- Fills the slot that lets a truck's plastic hood slide off past its steering column, and stays on the truck.
- Datum: the column's axis, at the level of the hood's rear deck; y runs to the rear.
- The slot is 84 wide. The hood's top is at +25, with a 24 mm rounded rear edge; about 98 behind the axis it drops to the deck at 0, with a 5 mm blend at the foot.
- Two posts end at +22, at x ±30, y 67, with M6 threads.
- A steel ledge at −3 begins at y 136. The next lid begins at y 150.
- A collar, 66 in radius, turns just above the hood's top. The column's housing has a radius of 38.
- Hands lean on it. 200 a year.

The insert should look like part of the hood and rest on what is already there. A strip of 3 mm ABS, cut flat and bent hot over a form, needs no mould. Its thickness makes it flush on both the posts and the ledge.

It is 82 wide, 1 mm clear of the slot on each side. It starts at y 40, just behind the housing and hidden under the collar, and ends at y 148. The last 12 mm lie on the ledge, so a hand on the rear can't bend it down.

The bends repeat the hood's 24 mm edge and 5 mm foot. The step between them slopes at 75°: at 87° the two bends would need 27.5 mm, and the step is only 25 long.

Two 9 mm holes over the posts take steel sleeves, so the M6 screws don't crush the plastic.

The model, in FreeCAD:

```python
"""Hood insert. The origin lies on the floor under the column's axis, 900 below the brief's datum."""

import math
import FreeCAD as App
import Part
from FreeCAD import Vector

TOP = 900  # hood deck and battery lid
HOOD_T = 3
HOOD_END = 148
COLUMN_FOOT = 5
COLUMN_TOP = 925
COLUMN_EDGE = 24
HOOD_POST_X = 30
HOOD_POST_Y = (-95, 67)
HOOD_SLOT, INSERT_Y, INSERT_SLOPE = 84, (40, 91), 75  # the hood slides off past the tiller; an insert that stays on the truck fills its slot
LIMITER = {6: 9, 8: 11}
SIDES = (1, -1)


def tan(degrees):
    return math.tan(math.radians(degrees))


def drill(shape, places, d, depth):
    """Holes from each place, against its z axis."""
    return shape.cut([Part.makeCylinder(d / 2, depth, p - Vector(0, 0, depth)) for p in places])


def folded(points, thick, radius):
    """Section of a folded sheet along the corners of its middle line, in a plane across x; radius is the inner one for each bend."""

    def normal(a, b):
        return Vector(1, 0, 0).cross(b - a).normalize()

    # points of the middle line with their normals: the ends, and three for each bend
    line = [(points[0], normal(points[0], points[1]))]
    for a, p, b, r in zip(points, points[1:], points[2:], radius):
        r += thick / 2
        u, v = (a - p).normalize(), (b - p).normalize()
        half = u.getAngle(v) / 2
        reach = r / math.tan(half)
        middle = p + (u + v).normalize() * (r / math.sin(half) - r)
        n1, n2 = normal(a, p), normal(p, b)
        line += [(p + u * reach, n1), (middle, (n1 + n2).normalize()), (p + v * reach, n2)]
    line.append((points[-1], normal(points[-2], points[-1])))

    upper, lower = [[p + n * (s * thick / 2) for p, n in line] for s in SIDES]
    edges = []
    # out along the upper side, back along the lower one
    for side, other in ((upper, lower), (lower[::-1], upper[::-1])):
        for i in range(0, len(side) - 2, 3):
            edges.append(Part.LineSegment(side[i], side[i + 1]).toShape())
            edges.append(Part.Arc(*side[i + 1:i + 4]).toShape())
        edges.append(Part.LineSegment(side[-2], side[-1]).toShape())
        edges.append(Part.LineSegment(side[-1], other[-1]).toShape())
    return Part.Face(Part.Wire(edges))


high, low = COLUMN_TOP - HOOD_T / 2, TOP - HOOD_T / 2
foot = INSERT_Y[1] + (high - low) / tan(INSERT_SLOPE)
half_width = HOOD_SLOT / 2 - 1
corners = [(INSERT_Y[0], high), (INSERT_Y[1], high), (foot, low), (HOOD_END, low)]
section = folded([Vector(-half_width, y, z) for y, z in corners], HOOD_T, (COLUMN_EDGE - HOOD_T, COLUMN_FOOT))
sheet = section.extrude(Vector(2 * half_width, 0, 0))
sheet = drill(sheet, [Vector(s * HOOD_POST_X, HOOD_POST_Y[1], COLUMN_TOP) for s in SIDES], LIMITER[6], HOOD_T)

result = sheet
Part.show(result)
```
